- Closes the back of a mobile robot's tub; comes off for service.
- Datum: the tub's flat rear face; x from the middle, positive to the right as seen from the robot's front; z from the ground.
- M5 threads in that face: (±120, 140), (±290, 190), (±290, 295). The welded tub scatters by about 0.75 mm.
- An 80 mm fan blows out through the panel: centre (−170, 266), bore 76, M4 screws 71.5 apart.
- A push button with a 16 mm thread at (200, 290).
- The deck's skirt comes down behind the top. Its underside ends 7.6 mm behind the datum at z 322 and rises forward at 50° to the horizontal. It carries foam 594 mm long and 3 mm thick, to be squeezed to about 2 mm.
- Tyres turn 318 mm either side of the middle.
- Spray from the tyres; only the fan's 85 g and the button to carry. 200 a year.

The loads are trivial, so the seal at the top decides the shape. A plain edge would cut into the foam. I bend the top forward by 40° into a 10 mm lip, which lies parallel to the skirt and presses the foam evenly to about 2 mm. The lip is 594 mm long, to match it.

The rest is a flat sheet of 2 mm 5052, laser-cut and powder-coated. It is 610 mm wide, which covers the side screws and stays 13 mm clear of each tyre, with 8 mm corner radii. Its lower edge is at z 110, below the bottom screws.

Screw holes are 6.5 mm for M5, which takes up the tub's scatter. The fan's grille is nine slots, each 5 mm high at 8 mm pitch and trimmed to the round bore. They are cut in the panel itself, so no separate guard is needed.

CAD program (build123d, mm):

```python
"""Rear panel. Its outer face lies on y = 0 and looks along +y, so the tub's rear face is at y = -2; x and z are the brief's."""

import math
from build123d import *

X = Vector(1, 0, 0)
Y = Vector(0, 1, 0)
SIDES = (1, -1)


def tan(degrees):
    return math.tan(math.radians(degrees))


SHEET = 2
CLEAR = {3: 3.4, 4: 4.5, 5: 5.5, 6: 6.6, 8: 9}
COVER_HOLE = 6.5
TUB_X = 305
TAB_X = 290
PANEL_LOW_Z = 110
SOCKET_HOLE = 16.2
REAR_TOP_Z, REAR_LIP, REAR_TAB_Z, REAR_LOW_SCREWS = 326, 10, (190, 295), [(-120, 140), (120, 140)]
RELEASE_AT = (200, 290)
FAN_AT = (-170, 266)
FAN_PITCH = 71.5
FAN_BORE = 76
SKIRT_ANGLE = 50
SKIRT_GASKET = (594, 14)  # under the front and the rear skirt, squeezed by a third on the panel's top


def pair(x, y):
    return [(side * x, y) for side in SIDES]


def four(x, y):
    return pair(x, y) + pair(x, -y)


def moved(points, by):
    return [(x + by[0], y + by[1]) for x, y in points]


REAR_SCREWS = REAR_LOW_SCREWS + [place for z in REAR_TAB_Z for place in pair(TAB_X, z)]
FAN_SCREWS = moved(four(FAN_PITCH / 2, FAN_PITCH / 2), FAN_AT)


def setback(angle, t=SHEET, r=None):
    """From the corner of two outer faces to where the bend begins."""
    return ((r or t) + t) * tan(angle / 2)


def fold(face, a, b, angle, t=SHEET, r=None):
    """Adds a bend along the edge a to b, which runs clockwise round a facet; the metal lies under the facet's plane, and a positive angle bends it down.
    Gives the plane of the next facet: x along the edge from its middle, y away from the bend."""
    start, end, up = face.from_local_coords(a), face.from_local_coords(b), face.z_dir
    along, r = (end - start).normalized(), r or t
    axis = Axis(start - up * (r + t), -along) if angle > 0 else Axis(start + up * r, along)
    revolve(Face(Wire.make_polygon([start, end, end - up * t, start - up * t])), axis, abs(angle))
    middle = axis.position + ((start + end) / 2 - axis.position).rotate(Axis((0, 0, 0), axis.direction), abs(angle))
    return Plane(middle, along, up.rotate(Axis((0, 0, 0), axis.direction), abs(angle)))


def flange(face, width, length, t=SHEET, corner=0):
    """Adds a rectangular facet that starts at a bend."""
    with BuildSketch(face) as flat:
        Rectangle(width, length, align=(Align.CENTER, Align.MIN))
        if corner:
            fillet(flat.vertices().group_by(Axis.Y)[-1], corner)
    extrude(flat.sketch, amount=t, dir=-face.z_dir)


def pierce(face, places, d, t=SHEET):
    """Round holes through one facet."""
    with BuildSketch(face) as holes:
        with Locations(*places):
            Circle(d / 2)
    extrude(holes.sketch, amount=t, dir=-face.z_dir, mode=Mode.SUBTRACT)


outside = Plane((0, 0, 0), -X, Y)
seen = lambda places: [(-x, z) for x, z in places]
top, half = REAR_TOP_Z - setback(90 - SKIRT_ANGLE), SKIRT_GASKET[0] / 2
with BuildPart() as panel:
    with BuildSketch(outside):
        with Locations((0, (top + PANEL_LOW_Z) / 2)):
            RectangleRounded(2 * TUB_X, top - PANEL_LOW_Z, TUB_X - half)
        for row in range(-4, 5):  # the fan's grille
            with Locations(*seen([(FAN_AT[0], FAN_AT[1] + 8 * row)])):
                SlotOverall(round(math.sqrt(FAN_BORE**2 - (16 * row) ** 2)) - 4, 5, mode=Mode.SUBTRACT)
    extrude(amount=-SHEET)
    pierce(outside, seen(REAR_SCREWS), COVER_HOLE)
    pierce(outside, seen(FAN_SCREWS), CLEAR[4])
    pierce(outside, seen([RELEASE_AT]), SOCKET_HOLE)
    flange(fold(outside, (-half, top), (half, top), 90 - SKIRT_ANGLE), 2 * half, REAR_LIP, corner=3)  # lies parallel to the deck's skirt

result = panel.part
```
